We need 15,000 moving stems a year, three per contactor, each carrying 330 A at about 3 A/mm² to the moving contact of a vacuum interrupter and sliding 2 mm along its axis up to 750 times an hour, with up to 162 N on its drive stud. With the contacts open and the bellows' lower end as datum, the bellows (30 mm outside, 23 mm inside) rises 20 mm and needs a vacuum-tight joint; the contact disc, with a 12.2 mm recess, seats 38 mm up; and a fixed sleeve with a 30.7 mm bore ends 1.5 mm below the datum and must guide the stem. A flexible copper shunt bears on the stem 7.5 mm below the datum, held by a nut on an M6 stud that is tightened after the bellows is joined and must not twist it, and a pointer's fork, 17.2 mm across flats and 4.9 mm high, fits just above the shunt.

The stem has to conduct, seal and guide at once. It is oxygen-free copper, which gives off little gas in a vacuum, extruded and upset in one piece; braze lands, flange rim and thread are machined afterwards.

- **Shank.** 12 mm diameter gives 113 mm², or 330 / 113 = 2.9 A/mm².
- **Cone.** The M6 thread would leave a 12 mm stem only 85 mm², or 3.9 A/mm². The lower end therefore swells to 18 mm over 16 mm of length. At the bottom of the drilled hole it still has about 136 mm². It clears the bellows' bore by 2.5 mm.
- **Flange.** At 30.4 mm it covers the bellows' end and runs in the sleeve with about 0.15 mm all round. Of its 2.5 mm thickness, 1.5 mm is in the sleeve when open and all of it when closed.
- **Hexagon.** 17 mm across flats and 5 mm high, it takes a spanner while the shunt's nut is tightened, so the torque bypasses the bellows. The pointer later grips the same flats.

CAD program (build123d, mm):

```python
"""Moving stem, contacts open. Z points up to the contact; the bellows' lower end is at z = -6.5."""

from build123d import *

DRAFT = 0.5
UP = (0, 0, 1)
DOWN = (0, 0, -1)
CUT = Mode.SUBTRACT
GAP = 2
STEM_D = 12
DISC_T = 2.5
CONTACT_Z = 36
RING_Z = (13.5, 27.5)
BELLOWS_L = 20
FLANGE_D = 30.4
FLANGE_T = 2.5
CONE_D = 18
CONE_L = 16
HEX = 17
HEX_H = 5
BELLOWS_Z = RING_Z[0] - BELLOWS_L
STEM_END = BELLOWS_Z - FLANGE_T - HEX_H
STEM_TAP, STEM_DRILL = 15, 18


def feature(shape, both, mode):
    """Adds or cuts a shape, with its mirror images in the axes named by both."""
    shapes = [shape]
    for axis in both:
        shapes += [s.mirror(Plane.YZ if axis == "x" else Plane.XY) for s in shapes]
    add(shapes, mode=mode)


def peg(at, d, length, way, mode=Mode.ADD, both="", draft=DRAFT):
    """A boss or hole that starts at a point."""
    with BuildPart(mode=Mode.PRIVATE) as pin:
        with BuildSketch():
            Circle(d / 2)
        extrude(amount=length, taper=draft)
    feature(Plane(at, z_dir=way) * pin.part, both, mode)


def hole(at, d, length, way, both=""):
    peg(at, d, length, way, CUT, both, draft=0)


top = CONTACT_Z - GAP - DISC_T
with BuildPart() as stem:
    with BuildSketch(Plane.XZ):
        Polygon((0, BELLOWS_Z), (CONE_D / 2, BELLOWS_Z), (STEM_D / 2, BELLOWS_Z + CONE_L), (STEM_D / 2, top), (0, top), align=None)
    revolve()
    peg((0, 0, BELLOWS_Z), FLANGE_D, FLANGE_T, DOWN, draft=0)
    with BuildSketch(Plane.XY.offset(STEM_END)):
        RegularPolygon(HEX / 2, 6, major_radius=False)
    extrude(amount=HEX_H)
    hole((0, 0, STEM_END), 5, STEM_DRILL, UP)
    hole((0, 0, STEM_END), 6, STEM_TAP, UP)  # M6

result = stem.part
```
